Keep spray out of the joint between a drone's removable canopy and the hub shell it stands on.

All sizes are from the common centre. The shell's top is flat, with an opening of radius 84. The canopy's rim lies between radii 98.2 and 100.5; at the six screws its lugs reach in to radius 89. The M3 screws stand at radius 95, every 60 degrees. Round each screw a pad on the shell, 5.8 mm across, holds the canopy exactly 1.4 mm off the shell. In front, the edge of a camera plate lies 103 mm from the centre.

Both faces are thin mouldings held only at the screws, so the seal may not push hard. The canopy comes off for service and must seal again. It works from -10 to 40 °C. Yearly need: 2,000.

A fixed gap of 1.4 mm and soft neighbours call for closed-cell foam: it seals at low pressure and soaks up no liquid. I take 2 mm sheet, so the pads stop the squeeze at 30 percent however hard the screws are driven.

The shape is a flat ring, cut on a steel-rule die. Its inner radius of 86 stays 2 mm clear of the opening and covers the lugs fully. Its outer radius of 101.5 passes the canopy's rim by 1 mm, which allows for careless placing, and still clears the camera plate by 1.5.

Six 6 mm holes fit round the pads with 0.1 mm all round, so the pads also locate the ring. Inside each hole the lug still presses on about 3 mm of foam, so water that gets in beside a screw can't creep inward between lug and shell. The ring can't stop what runs on down the screw, through the clearance hole in pad and shell and into the hub. Each screw therefore needs a sealing washer under its head, at most 7 mm across to fit the canopy's recess there.

CAD program (CadQuery, mm):

```python
"""Canopy gasket."""

import cadquery as cq

ARMS = 6
CANOPY_SCREW_R = 95
GASKET_T = 2
GASKET_IN_R = 86
GASKET_OUT_R = 101.5

result = (
    cq.Workplane("XY")
    .circle(GASKET_OUT_R)
    .circle(GASKET_IN_R)
    .polarArray(CANOPY_SCREW_R, 180 / ARMS, 360, ARMS)
    .circle(3)
    .extrude(GASKET_T)
)
```
